Three wrist joints per robot arm each need a casing for their frameless motor, so 1,800 a year. Zero is the face of the housing's bulkhead, positive toward the brake.

- Bulkhead: 62 mm bore, 8 mm thick, twelve M3 threads on a 74 mm circle from 15 degrees, dowel at 180.
- Adapter plate: face at -3, 80 mm across, with a 52.99 mm pilot 3 mm long that must centre the motor to the reducer. The twelve M3 screws pass through it and your part. Three M2 screws at 0, 120 and 240 degrees join the two beforehand.
- Stator: 50 mm, bonded, 3 to 14. Its windings, 46 mm across, reach 17.5. Leads leave at 90 degrees, 24.5 mm off the axis.
- Rear bearing 20 × 27 × 4, from 19 to 23, then a 1 mm wave washer.
- Brake: face at 25.5, 23.95 mm spigot, two M3 screws on a 54 mm circle at 0 and 180 degrees.
- Board carrier: 61 mm bore over your end, four M3 on the same circle at ±30 and ±150, dowel at 45.

The clamped joint passes 54 Nm. The motor's heat must get out.

Stator, rear bearing and pilot must share one axis, and heat must flow to the housing. A cup turned from 6061 bar does both, and the bores can be cut in one setting.

The front bore is 53 mm, which gives the adapter's pilot 0.01 mm of play. Behind it come 50.06 mm for the bonded stator, 48 mm to clear the windings, and 27.01 mm for the bearing. A 1.5 mm lip behind the bearing backs the wave washer, and its 24 mm hole takes the brake's spigot.

A flange 80 mm across and 3 mm thick is clamped between adapter and bulkhead, so the joint's 54 Nm passes through it by friction and not through the cup. The M2 heads are countersunk, to leave the flange face flat.

The outside fits the bulkhead at 61.94 mm over its 8 mm and then narrows to 60.96 mm, so it enters easily and takes the carrier. The wall round the stator is at least 5.4 mm. Six M3 threads and a dowel hole in the end face hold brake and carrier, and a 7.5 mm hole lets the leads out.

The part in build123d (millimetres):

```python
"""Wrist motor casing. The bulkhead's face, zero in the brief, lies at z = -18 here; z runs toward the brake."""

from dataclasses import dataclass
from math import dist
from build123d import *

SLIP = 0.04
BEARING_SLIP = 0.01
GLUE = 0.06
CASTING_SLIP = 0.06
LEAD = 0.5  # lead-in chamfer
EDGE = 0.3  # the same on thin walls
RUN_GAP = 0.5  # between faces that turn past each other
PITCH = {2: 0.4, 3: 0.5, 4: 0.7, 5: 0.8, 6: 1, 10: 1, 25: 1.5}
FINE_PITCH = 0.5  # of the encoder hubs
CLEAR = {2: 2.4, 3: 3.4, 4: 4.5, 5: 5.5, 8: 9}
SUNK_HOLE = {2: 4.5, 3: 6.8, 4: 9}
DOWEL_TIGHT = 2.98
DOWEL_HOLE = 3.1
DOWEL_SEAT = 5
SPIGOT = 5  # length of the centring spigots on tubes and nose rings
SEAL_WIDTH, BAND_WALL = 4, 1.5
RIM_HEIGHT = 2.5
CARRIER = 3
READER = 3
READ_GAP = 0.8
LAND_HEIGHT = 4
WAVE_SPRING = 1
BEARING_LIP = 1.5
RETAINER = 1.5
PILOT = 1.5
MOTOR_PILOT = 3
GEAR_SCREWS = 12
WRIST_BUS = (*["+48V", "GND"] * 3, "+24V", "GND", "PE", "PE", "STO1", "FREE", "STO0", "CANH", "STO2", "CANL")


@dataclass(frozen=True)
class Train:
    """Shafts, bearings and encoder"""

    name: str
    tube: float  # cable tube at its ends
    tube_bore: float
    bead_height: float  # of the cable liner and the grommet
    bundle: float  # of the wires in it
    eye: float  # the grommet's seat in the carrier
    shaft_bore: float
    stub: float  # both ends of the motor shaft
    flats: float
    nose: float  # its thread for the motor hub
    front_bearing: tuple  # bore, outside, width
    rear_bearing: tuple
    tail_bearing: tuple
    snap_ring: tuple  # type SW: groove, thickness, radial width
    output_code: tuple  # bore, outside
    motor_code: tuple
    reader: float

    journal = property(lambda t: t.front_bearing[0])
    rotor_bore = property(lambda t: t.journal + 2)
    shaft_seal = property(lambda t: t.journal + 8)
    retainer_circle = property(lambda t: t.front_bearing[1] + 7)
    retainer = property(lambda t: t.retainer_circle + 8)
    hub = property(lambda t: t.tail_bearing[1] + 4)
    tube_stock = property(lambda t: t.tube + 2)
    liner_seat = property(lambda t: t.tube_bore + 0.4)
    bead = property(lambda t: t.liner_seat + 2 * t.bead_height)
    reader_bore = property(lambda t: t.tube + 4)


LIGHT = Train("Wrist", tube=12, tube_bore=10, bead_height=0.2, bundle=5.2, eye=10, shaft_bore=14.75, stub=18.5, flats=17.2, nose=17, front_bearing=(20, 32, 7),
              rear_bearing=(20, 27, 4), tail_bearing=(15, 21, 4), snap_ring=(19.2, 1.2, 1.75), output_code=(17, 25), motor_code=(30, 38), reader=43)


@dataclass(frozen=True)
class Deck:
    """Brake, carrier and drive board behind the motor"""

    brake: float
    brake_height: float
    windows: tuple  # between the carrier's legs, across x and across y
    board: float
    board_hole: float
    notch: float  # y of the floor of the notches in which the leads pass board and carrier
    notch_width: float
    sockets: tuple  # x of the chain's inner and outer socket; y of the motor's, and of the brake's and encoder's
    thermistor_socket: float
    bridge: tuple  # y of the row of six transistors, their pitch and their length
    inner: tuple  # pins of the chain's two sockets
    outer: tuple


WRIST_DECK = Deck(brake=45, brake_height=12, windows=(32, 19), board=68, board_hole=14, notch=24, notch_width=18, sockets=(-17, 19, 19.5, -19.5),
                  thermistor_socket=12.5, bridge=(13.8, 4.8, 4.1), inner=WRIST_BUS, outer=WRIST_BUS)


@dataclass(frozen=True)
class Size:
    """One size of joint. z runs along the barrel toward the cap, x along the branch; they cross at the origin."""

    name: str
    train: Train
    deck: Deck
    barrel: float
    wall: float
    blend: float  # between barrel and branch
    seam: float  # z of the turning seam
    ring: float  # width of the nose ring
    band: float
    rim: float  # z of the slanted rim on the axis
    slant: float
    top: float
    cap_wall: float
    cap_edge: float
    cap_circle: float
    cap_notch: tuple  # width, depth
    pillars: tuple  # under the cap: short, long
    screw: int
    flange: float
    flange_plate: float
    flange_recess: float
    flange_screws: int
    dowel_angle: float
    rims: tuple  # thickness at the crest, of the casting's rim and of the output flange's
    clamp_screw: tuple  # from its head to the middle of the slit, length
    seal: float
    ring_seat: float
    gear: float  # strain wave unit
    gear_length: float
    gear_grip: float
    gear_circle: float
    gear_screw: int
    spline: float
    spline_circle: float
    teeth: float  # diameter of the mesh
    adapter: float
    casing: float
    casing_flange: float
    bulkhead: float
    stator: float
    stack: float
    end_turns: float
    rotor: float
    lead_radius: float

    branch = property(lambda j: j.barrel - 1)
    bore = property(lambda j: j.barrel - 2 * j.wall)
    nose = property(lambda j: j.seam + j.ring)
    band_start = property(lambda j: j.seam - RUN_GAP - j.band)
    clamp = property(lambda j: j.barrel - 2 * BAND_WALL)
    clamp_width = property(lambda j: j.band - RUN_GAP)
    clamp_middle = property(lambda j: j.seam - RUN_GAP - j.clamp_width / 2)
    seam_face = property(lambda j: j.clamp_middle + (j.rims[0] - j.rims[1]) / 2)
    crest = property(lambda j: j.flange - CASTING_SLIP)
    neck = property(lambda j: j.flange - 2 * RIM_HEIGHT)
    pilot = property(lambda j: j.flange_recess + 4)
    gear_front = property(lambda j: j.nose + SPIGOT)
    flange_floor = property(lambda j: j.gear_front - j.flange_plate)
    gear_back = property(lambda j: j.gear_front + j.gear_length)
    casing_front = property(lambda j: j.gear_back + j.adapter)
    seat = property(lambda j: j.casing_front + j.casing_flange)
    adapter_back = property(lambda j: j.casing_front + PILOT)
    front_shoulder = property(lambda j: j.adapter_back - RETAINER)
    front_bearing = property(lambda j: j.front_shoulder - j.train.front_bearing[2])
    snap_ring = property(lambda j: j.front_bearing - j.train.snap_ring[1])
    shaft_seal = property(lambda j: j.snap_ring - SEAL_WIDTH - 1)
    stack_front = property(lambda j: j.adapter_back + 1 + j.end_turns)
    stack_back = property(lambda j: j.stack_front + j.stack)
    rear_bearing = property(lambda j: j.stack_back + j.end_turns + 1.5)
    spring = property(lambda j: j.rear_bearing + j.train.rear_bearing[2])
    brake = property(lambda j: j.spring + WAVE_SPRING + BEARING_LIP)
    code = property(lambda j: j.brake + j.deck.brake_height + 6.5)
    carrier = property(lambda j: j.code + READ_GAP + READER)
    carrier_top = property(lambda j: j.carrier + CARRIER)
    board = property(lambda j: j.carrier_top + LAND_HEIGHT)
    motor_pilot = property(lambda j: j.stator + 3)
    casing_tail = property(lambda j: j.casing - 1)
    tail_circle = property(lambda j: j.casing - 8)
    carrier_rim = property(lambda j: j.casing + 3)
    board_circle = property(lambda j: j.carrier_rim - 6)
    tab = property(lambda j: j.casing / 2 + 2)  # outer face of the tie bracket beside the board
    notch_floor = property(lambda j: j.top - j.cap_notch[1])
    rim_plane = property(lambda j: Plane.XY.offset(j.rim).rotated((0, -j.slant, 0)))


SMALL = Size("Wrist", LIGHT, WRIST_DECK, barrel=91, wall=4.5, blend=3, seam=-56.5, ring=4.5, band=7, rim=33, slant=17, top=62, cap_wall=2.2, cap_edge=5,
             cap_circle=78, cap_notch=(9, 8), pillars=(12, 30), screw=3, flange=70, flange_plate=6, flange_recess=42, flange_screws=8,
             dowel_angle=112.5, rims=(1.8, 1.2), clamp_screw=(13, 20), seal=82, ring_seat=85, gear=80, gear_length=22, gear_grip=17, gear_circle=74, gear_screw=30,
             spline=60, spline_circle=54, teeth=44, adapter=4, casing=62, casing_flange=3, bulkhead=8, stator=50, stack=11, end_turns=3.5,
             rotor=30, lead_radius=24.5)
LEAD_HOLE = 7.5
CUT = Mode.SUBTRACT


def outline(*corners):
    """Corners (diameter, z) or (diameter, z, chamfer) of a turned section, as points (radius, z)."""
    plain, points = [(c[0] / 2, c[1]) for c in corners], []
    for k, (corner, here) in enumerate(zip(corners, plain)):
        if len(corner) == 2:
            points.append(here)
            continue
        for other in (plain[k - 1], plain[(k + 1) % len(plain)]):
            share = corner[2] / dist(here, other)
            points.append(tuple(a + (b - a) * share for a, b in zip(here, other)))
    return points


def section(points, plane=Plane.XY):
    """Points (radius, z); a third number rounds that corner."""
    with BuildSketch(Plane(plane.origin, plane.x_dir, -plane.y_dir)) as sketch:
        Polygon(*[p[:2] for p in points], align=None)
        for r, z, blend in (p for p in points if len(p) == 3):
            fillet(sketch.vertices().sort_by_distance((r, z))[0], blend)
    return sketch.sketch


def turn(points, plane=Plane.XY, mode=Mode.ADD):
    revolve(section(points, plane), Axis(plane.origin, plane.z_dir), mode=mode)


def ring_of(circle, count, z, facing=1, first=0):
    return [Rot(Z=first + 360 * k / count) * Pos(circle / 2, 0, z) * Rot(X=90 - 90 * facing) for k in range(count)]


@dataclass
class Holes:
    """A pattern of holes; each spot's z points out of the mouth."""

    name: str
    spots: list
    d: float
    depth: float
    kind: str = "drill"  # or tap, ream, flat
    drilled: float = 0  # depth of the pilot under a thread or reamed seat
    counterbore: tuple = ()  # diameter, height above the mouth
    countersink: float = 0
    flat_pilot: bool = False  # where a drill's point would leave too thin a floor

    flat = property(lambda h: h.kind == "flat" or h.flat_pilot)
    pilot = property(lambda h: h.d - {"tap": PITCH.get(h.d), "ream": 0.2}.get(h.kind, 0))
    pilot_depth = property(lambda h: h.drilled or h.depth + {"tap": 3 * PITCH.get(h.d, 0), "ream": 1}.get(h.kind, 0))

    def at(self, plane):
        return Holes(**{**vars(self), "spots": [plane.location * spot for spot in self.spots]})

    def threads(self):
        return [thread(False, self.d, spot.position, (spot * Pos(Z=-self.depth)).position) for spot in self.spots]


def thread(male, d, start, end):
    return {"male": male, "d": d, "pitch": PITCH.get(d, FINE_PITCH), "from": start, "to": end}


def cutter(h):
    mouth = [(h.d, 0.2)]
    throat = (h.d, min(0, (h.d - h.countersink) / 2))
    if h.counterbore:
        mouth = [h.counterbore, (h.counterbore[0], 0), throat]
    elif h.countersink:
        mouth = [(h.countersink + 0.2, 0.1), throat]
    pilot = [(h.pilot, -h.depth), (h.pilot, -h.pilot_depth)] if h.pilot < h.d else []
    point = 0 if h.flat else 0.18 * h.pilot
    with BuildPart() as tool:
        turn(outline((0, mouth[0][1]), *mouth, (h.d, -h.depth), *pilot, (0, -h.pilot_depth - point)))
    return tool.part


def drill(*patterns):
    for holes in patterns:
        tool = cutter(holes)
        with Locations(*holes.spots):
            add(tool, mode=CUT)


def gear_spots(j, z, facing=-1):
    return ring_of(j.gear_circle, GEAR_SCREWS, z, facing, 180 / GEAR_SCREWS)


def gear_dowel(j, z, facing=-1):
    return ring_of(j.gear_circle, 1, z, facing, 180)


def turned(points, *holes):
    with BuildPart() as part:
        turn(points)
        drill(*holes)
    return part.part


def cartridge_spots(j, z, facing):
    """Three small screws hold motor and reducer together on the bench."""
    return ring_of(j.gear_circle, 3, z, facing)


def cartridge_holes(j, z, depth):
    return [Holes("reducer screws", gear_spots(j, z), CLEAR[j.screw], depth + 0.5), Holes("dowel", gear_dowel(j, z), DOWEL_HOLE, depth + 0.5),
            Holes("cartridge screws", cartridge_spots(j, z, -1), CLEAR[2], depth + 0.5)]


def casing_outline(j):
    seat, lip, land, floor = j.train.rear_bearing[1] + BEARING_SLIP, j.brake - BEARING_LIP, j.seat + j.bulkhead, j.casing_front + MOTOR_PILOT + 0.3
    return outline((j.motor_pilot, j.casing_front, EDGE), (j.gear, j.casing_front, EDGE), (j.gear, j.seat, EDGE), (j.casing - CASTING_SLIP, j.seat),
                   (j.casing - CASTING_SLIP, land), (j.casing_tail - SLIP, land + 2), (j.casing_tail - SLIP, j.brake, LEAD), (seat - 3, j.brake, EDGE), (seat - 3, lip),
                   (seat, lip), (seat, j.rear_bearing, EDGE), (j.stator - 2, j.rear_bearing), (j.stator - 2, j.stack_back), (j.stator + GLUE, j.stack_back),
                   (j.stator + GLUE, floor, LEAD), (j.motor_pilot, floor))


def brake_spots(j, z):
    return ring_of(j.tail_circle, 2, z)


def leg_spots(j, z):
    return ring_of(j.tail_circle, 2, z, 1, 30) + ring_of(j.tail_circle, 2, z, 1, -30)


def leg_dowel(j, facing):
    return ring_of(j.tail_circle, 1, j.brake, facing, 45)


def casing_holes(j):
    return [*cartridge_holes(j, j.casing_front, j.casing_flange)[:2],
            Holes("cartridge screws", cartridge_spots(j, j.seat, 1), CLEAR[2], j.casing_flange + 0.5, countersink=SUNK_HOLE[2]),
            Holes("brake and carrier", brake_spots(j, j.brake) + leg_spots(j, j.brake), 3, 7.5, "tap"),
            Holes("carrier dowel", leg_dowel(j, 1), DOWEL_TIGHT, DOWEL_SEAT, "ream", drilled=DOWEL_SEAT + 0.5),
            Holes("motor leads", ring_of(2 * j.lead_radius, 1, j.brake, 1, 90), LEAD_HOLE, j.brake - j.rear_bearing + 2, "flat")]


result = turned(casing_outline(SMALL), *casing_holes(SMALL))
```
